- One sits on each side of a bearing pair and passes clamping force and thrust to the inner rings.
- Runs on an 8 mm journal and turns with it.
- Bearing side: inner ring 12.5 mm outside; the outer ring begins at 17.4 mm.
- Other side, at one end: the 12 mm shoulder of a ball screw, cut by its ball groove.
- Other side, at the other end: a lock nut 18.5 mm across its corners. There the housing reaches 2 mm past the bearing, with an 18 mm hole, and the nut must not touch it.
- Thrust up to 1,700 N.
- 3,000 a year.

A nut wider than the housing's hole cannot reach the bearing, and a grooved screw shoulder is a poor seat for one. A plain ring solves both.

It is 3 mm long, which holds the nut 1 mm clear of the housing. The 12 mm outside matches the screw's shoulder and stays inside the inner ring's rim, so it never touches the outer ring. The bore is 8.05 mm and slides onto the journal.

The ring's section is π/4 × (12² − 8.05²) = 62 mm², so 1,700 N presses it with 27 MPa, little for free-cutting steel. It is reamed and parted from 12 mm bright bar, then faced parallel, because a tilted face would cock the bearing.

The part in CadQuery (millimetres):

```python
"""Spacer."""

import cadquery as cq

SPACER_D, SPACER_BORE, SPACER_L = 12, 8.05, 3

result = (
    cq.Workplane("XY")
    .circle(SPACER_D / 2)
    .circle(SPACER_BORE / 2)
    .extrude(SPACER_L)
)
```
